Please design the seal round a flashlight's window. It also has to press the mirror back into its seat, and it shows as a dark border round the mirror.

Datum: the window's back face, z forward, on the beam axis.

- Window: radius 28.5, 3 thick, with a flat 0.6 deep on its rim.
- Bezel pocket: radius 29.7, floor at z −1.2. Four openings, each about 41° wide, cut through the floor from its inner edge out to radius 29.6.
- Retaining ring: flat back at z 4.2, inner radius 27. A small moulding mark may stand on that back at radius 29.5.
- Mirror: front rim at z −1.2, mouth radius 23.5. Don't cover the mouth.

Squeeze should lie between 15 and 25%. The light is rated IP67 and gets warm. One in each light, 10,000 lights a year.

One piece can do all three jobs if it wraps the window's rim, so I choose a U section. It is compression moulded in silicone of 40 Shore A, which stands the warmth and gives easily.

Each wall is 1.5 mm thick when free and is held at 1.2 mm: 20% squeeze at front, back and rim, except along the window's flat, where the rim isn't squeezed and the front lip alone seals. Over the four openings in the pocket's floor, 163° in all, the back lip has only the mirror's rim behind it and doesn't seal against the bezel; there the front lip and the rim keep the water out. The front lip reaches in to a radius of 27.2 mm, just short of the retaining ring's opening. The back lip runs on to 24 mm, so it bears on the mirror's rim but clears its 23.5 mm mouth.

The front outer corner has a bevel 2 mm high and 1.5 mm wide, which leaves room for the mark on the retaining ring. A 0.6 mm chamfer at the back eases the gasket into its pocket. The back lip carries 36 pockets, 0.3 mm deep, that show through the window.

The model, in FreeCAD:

```python
"""Lens gasket. U section, drawn at its free thickness: the front lip seals between lens and welded ring, and the wide back lip presses the reflector home."""

import FreeCAD as App
import Part
from FreeCAD import Vector

APERTURE_R = 27
LENS_R = 28.5
LENS_T = 3
GASKET_T = 1.5
GASKET_EYE, GASKET_POCKETS = 24, 36  # the gasket's back lip is the black ring round the mirror
GASKET_BEVEL = 2

rim, front = LENS_R + GASKET_T, LENS_T + GASKET_T
profile = Part.makePolygon([
    Vector(GASKET_EYE, 0, -GASKET_T),
    Vector(rim - 0.6, 0, -GASKET_T),
    Vector(rim, 0, 0.6 - GASKET_T),
    Vector(rim, 0, front - GASKET_BEVEL),
    Vector(LENS_R, 0, front),
    Vector(APERTURE_R + 0.2, 0, front),
    Vector(APERTURE_R + 0.2, 0, LENS_T),
    Vector(LENS_R, 0, LENS_T),
    Vector(LENS_R, 0, 0),
    Vector(GASKET_EYE, 0, 0),
    Vector(GASKET_EYE, 0, -GASKET_T),
])
gasket = Part.Face(profile).revolve(Vector(0, 0, 0), Vector(0, 0, 1), 360)

# shallow pockets in the lip, seen through the lens
pocket = Part.makeBox(1.6, 3.3, 0.3, Vector((GASKET_EYE + APERTURE_R) / 2 - 1.6 / 2, -3.3 / 2, -0.3))
pockets = [
    pocket.rotated(Vector(0, 0, 0), Vector(0, 0, 1), i * 360 / GASKET_POCKETS)
    for i in range(GASKET_POCKETS)
]

result = gasket.cut(pockets)
Part.show(result)
```
